- Gripping face of the sliding jaw on a crate gripper. It must hold half of a 20 kg crate, 98 N, by friction alone; hooks carry the other half.
- The jaw pulls with 990 N. The fixed jaw opposite is bare steel.
- When the robot's swing brakes at full speed and reach, the crate pushes sideways with up to 550 N. The gripper turns, so this may run along the jaws' faces.
- The jaw is a bent steel channel 184 mm wide. Its face is flat over the middle 164 mm, with a row of slots from 95 mm above its lower edge.
- The crate's rim meets the jaw from 30 mm above that edge upward.
- Bare metal faces close from 240 to 190 mm apart. Crates are 200 mm wide, vary by 5 mm and give way when squeezed.
- Painted or printed crates must not be scratched.
- Dry to damp, 5 to 40 °C. Worn pads are replaced on site.
- 400 a year, plus spares.

At rest a friction of 98 / 990 = 0.1 is enough, and natural rubber gives several times that on plastic even when damp. It is also soft enough to spare the print.

A braking swing asks for more. If the 550 N run along the faces and each jaw takes half, the pad holds √(98² + 275²) = 292 N, which needs a friction of 0.3. If the bare steel opposite slips, it is up to √(98² + 550²) / 990 = 0.56. Dry rubber gives that, but damp rubber may not. Until a trial at full speed has shown that damp crates hold, they must be swung at half speed and braked a quarter as hard. That cuts the 550 N to 138 N, and the friction needed to 0.17 at most.

Painted or printed crates must keep to that slower swing even when dry. The bare steel is stiffer than the pad, so it takes the push first; under 550 N it would slip and scratch them. Under 138 N it needs a friction of only 138 / 990 = 0.14, and dry steel on plastic gives about 0.2.

Thickness follows from the stroke. Bare metal would leave 10 mm of closing travel on a 200 mm crate, too little for one that is narrow and gives way. A pad of 10 mm doubles that to 20 mm, and the open gap is still 230 mm.

The pad is 164 mm wide, the whole flat of the jaw, so no edge hangs over a bend and peels. It is 52 mm high from the lower edge: 22 mm of it bear on the rim, at 990 / (164 × 22) = 0.27 MPa, and it ends well below the slots.

It is a plain block with 2 mm corners, die cut from sheet and glued on, so a spare costs little.

CAD program (CadQuery, mm):

```python
"""Jaw pad. y runs up from the jaw's lower edge."""

import cadquery as cq

PAD_W = 164
PAD_H = 52
PAD_T = 10

result = (
    cq.Workplane("XY")
    .center(0, PAD_H / 2)
    .rect(PAD_W, PAD_H)
    .extrude(PAD_T)
    .edges("|Z")
    .fillet(2)
)
```
